Needed: the main cover of a robot's base, which also carries a mist unit of 21 kg when full. Disinfectant may drip on it, and electronics lie below.

Datum: the base's middle, x across, y rearward.
- The base is 360 wide. Neighbouring covers end at y = -142.5 and begin at y = 168.5; a foam strip lies under each seam.
- Support: M4 threads at (±167, -131), (±167, 25) and (±100, -99); pillars with M5 threads at (±66, 24) and (±128, 115).
- The mist unit's feet stand at (±60, -21), (±60, 139) and (0, 59). The outer four take M5 screws from above, after this part is in place.
- 16 mm pipes pass at (±96, 115), in grommets for 22 holes.
- An 18 mm blanking plug sits at (0, -70).

Hands touch the edges. 500 a year.

The deck is a flat plate of 1.5 mm DC01, 360 × 308, which leaves a 1.5 gap to each neighbour over the foam. It is laser-cut, so every hole comes from one file without tooling. The edges are broken 0.25 for hands and to hold the powder coat, which keeps the disinfectant off the steel.

Thin sheet is enough because the load has a short way to go: each screwed foot is 45 or 72 mm from a pillar.

The feet are screwed from above once the underside is closed. An M5 thread cut in 1.5 mm would have less than two turns, so the four holes are 6.4, for press-in nuts. Pillar holes are 5.5 and rail holes 4.5, for clearance.

CAD program (CadQuery, mm):

```python
"""Deck."""

import cadquery as cq

BASE_W = 360
EDGE_BREAK = 0.25  # on cut edges that a hand meets
DECK_T = 1.5
DECK_FRONT_Y = -141
DECK_REAR_Y = 167
RAIL_X = 167
DECK_SCREW_Y = (-131, 25, 203, 230)
CROSS_X, CROSS_Y = 100, -99
PLUG_Y, PLUG_D = -70, 18
CLEAR = {3: 3.4, 4: 4.5, 5: 5.5, 6: 6.6}  # clearance holes
CLINCH = {4: (5.4, 7.9, 2), 5: (6.4, 8.7, 2), 6: (8.7, 11, 4)}  # hole, body, height
DECK_PILLARS = [(s * x, y) for x, y in ((66, 24), (128, 115)) for s in (1, -1)]
FOGGER_Y = 59
FEET = (120, 160)
DRAIN_AT = (96, 56)
DRAIN_HOLE = 22


def corners(w, h, x=0, y=0):
    return [(x + i * w / 2, y + j * h / 2) for j in (-1, 1) for i in (1, -1)]


DECK_SCREWS = [(s * RAIL_X, y) for y in DECK_SCREW_Y for s in (1, -1)]
DRAINS = [(s * DRAIN_AT[0], DRAIN_AT[1] + FOGGER_Y) for s in (1, -1)]


def pair(x, y=0):
    return [(x, y), (-x, y)]


result = (
    cq.Workplane("XY")
    .moveTo(0, (DECK_FRONT_Y + DECK_REAR_Y) / 2)
    .rect(BASE_W, DECK_REAR_Y - DECK_FRONT_Y)
    .extrude(DECK_T)
    .edges("|Z")
    .fillet(1)
    .faces("|Z")
    .edges()
    .chamfer(EDGE_BREAK)
    .faces(">Z")
    .workplane(origin=(0, 0, 0))
    .pushPoints(DECK_SCREWS[:4] + pair(CROSS_X, CROSS_Y))
    .hole(CLEAR[4])
    .pushPoints(DECK_PILLARS)
    .hole(CLEAR[5])
    .pushPoints([(0, PLUG_Y)])
    .hole(PLUG_D)
    .pushPoints(DRAINS)
    .hole(DRAIN_HOLE)
    .pushPoints(corners(*FEET, 0, FOGGER_Y))
    .hole(CLINCH[5][0])
)
```
